Two of a small indoor quadcopter's four rotors turn clockwise, seen from above. This is their propeller.

- Fits a plain 1.0 mm steel shaft that stands 4.35 mm above its seat, a 2.6 mm boss on the motor.
- The motor's top, 9.7 mm across, lies 1 mm below the seat.
- Nothing else comes within 21 mm of the axis at blade height. Keep below 13 mm above the seat.
- Lifts 8.5 g in hover and at least 22 g at full throttle.
- Motor torque is 1.9 mN·m running and 3.8 mN·m in bursts.
- Pupils push it on and pull it off by hand, without tools, and it will hit walls.
- 4,000 a year.

Free radius is 21 mm, so I take a 40 mm diameter and three blades. Nylon, injection moulded, fills thin sections and bends where a brittle plastic would snap. The blades are 0.7 to 0.9 mm thick, thinning to about 0.4 mm at the edges. Their pitch falls from 27° at 7.5 mm radius to 16° at the tip, since the tip moves faster.

The shaft has no flat or thread, so the bore must grip. Three ribs, 0.3 mm wide, leave a 0.92 ± 0.03 mm circle, which is 0.05 to 0.11 mm tight. They crush a little, where a full tight bore would be hard to push on. A short taper leads the shaft in. I estimate that the loosest hub, warm and damp, carries about 3.2 mN·m, so bursts need testing.

The 6 mm hub is cored from below to side walls of 0.7 to 0.8 mm, close to the blades' thickness, with 0.7° of draft. The dome above stays solid, and a small flat on it takes the gate.

The part in CadQuery (millimetres):

```python
"""Propeller CW."""

import math
import cadquery as cq

SHAFT_D = 1
PROP_D, BLADES = 40, 3
HUB_D, HUB_H, DOME_H = 6, 10.3, 4
PROP_BORE, PROP_BORE_L = 1.15, 5
RIBS = 3
RIB_W = 0.3
RIB_D = SHAFT_D - 0.08
HUB_BOSS_D, HUB_ROOM_D, HUB_ROOM_H, HUB_DRAFT = 2.5, 4.6, 7.2, 0.7  # cored from below
CAMBER, BLADE_EDGE = 0.09, 0.42
BLADE_ROWS = [
    (1.5, 1.9, 6.2, -1.9, 1.7, 0.9),
    (4.5, 3.7, 5.9, -3.6, 1.0, 0.85),
    (7.5, 4.3, 5.0, -4.1, 0.7, 0.8),
    (11, 4.1, 3.9, -3.8, 0.7, 0.75),
    (15.5, 3.2, 3.0, -3.0, 0.9, 0.7),
    (20.2, 2.1, 2.4, -2.1, 1.2, 0.7),
]


def camber_point(row, s, hand, lift=0):
    """A point of a blade's section, s from the trailing edge (0) to the leading edge (1); lift 1 is the upper face, -1 the lower."""
    x, y1, z1, y0, z0, thick = row
    slope = (z1 - z0) / (y1 - y0)
    half = BLADE_EDGE / 2 + (thick * math.hypot(1, slope) - BLADE_EDGE) / 2 * (1 - (2 * s - 1) ** 4)
    return cq.Vector(x, hand * (y0 + (y1 - y0) * s), z0 + (z1 - z0) * s + CAMBER * (y1 - y0) * 4 * s * (1 - s) + lift * half)


hand = -1

shares = (0, 0.07, 0.18, 0.33, 0.5, 0.67, 0.82, 0.93, 1)
sections = []
for row in BLADE_ROWS:
    upper, lower = ([camber_point(row, s, hand, lift) for s in shares] for lift in (1, -1))
    sections.append(
        cq.Wire.assembleEdges(
            [
                cq.Edge.makeSpline(upper, parameters=shares),
                cq.Edge.makeLine(upper[-1], lower[-1]),
                cq.Edge.makeSpline(lower, parameters=shares),
                cq.Edge.makeLine(lower[0], upper[0]),
            ]
        )
    )
tip_cylinder = cq.Workplane("XY").cylinder(2 * HUB_H, PROP_D / 2).rotate((0, 0, 0), (0, 0, 1), 180)
blade = cq.Workplane(obj=cq.Solid.makeLoft(sections)).intersect(tip_cylinder)

lean = HUB_ROOM_H * math.tan(math.radians(HUB_DRAFT))
between_ribs = (
    cq.Workplane("XY")
    .circle(PROP_BORE / 2)
    .extrude(PROP_BORE_L)
    .cut(
        cq.Workplane("XY")
        .polarArray(PROP_BORE / 2, 0, 360, RIBS)
        .rect(PROP_BORE / 2, RIB_W)
        .extrude(PROP_BORE_L)
    )
)

dome_end = math.degrees(math.asin(DOME_H / (DOME_H + 0.1)))
prop = (
    cq.Workplane("XZ")
    .moveTo(0, 0)
    .lineTo(HUB_D / 2, 0)
    .lineTo(HUB_D / 2, HUB_H - DOME_H)
    .ellipseArc(HUB_D / 2, DOME_H + 0.1, 0, dome_end)
    .lineTo(0, HUB_H)  # a flat where the gate is cut
    .close()
    .revolve(360, (0, 0), (0, 1))
)
for i in range(BLADES):
    prop = prop.union(blade.rotate((0, 0, 0), (0, 0, 1), i * 360 / BLADES))

room = (
    cq.Workplane("XZ")
    .polyline([(HUB_BOSS_D / 2, 0), (HUB_ROOM_D / 2, 0), (HUB_ROOM_D / 2 - lean, HUB_ROOM_H), (HUB_BOSS_D / 2 + lean, HUB_ROOM_H)])
    .close()
    .revolve(360, (0, 0), (0, 1))
)
bore = (
    cq.Workplane("XZ")
    .polyline([(0, 0), (RIB_D / 2 + 0.15, 0), (RIB_D / 2, 0.3), (RIB_D / 2, PROP_BORE_L), (0, PROP_BORE_L)])
    .close()
    .revolve(360, (0, 0), (0, 1))
)
result = prop.cut(room).cut(bore).cut(between_ribs)
```
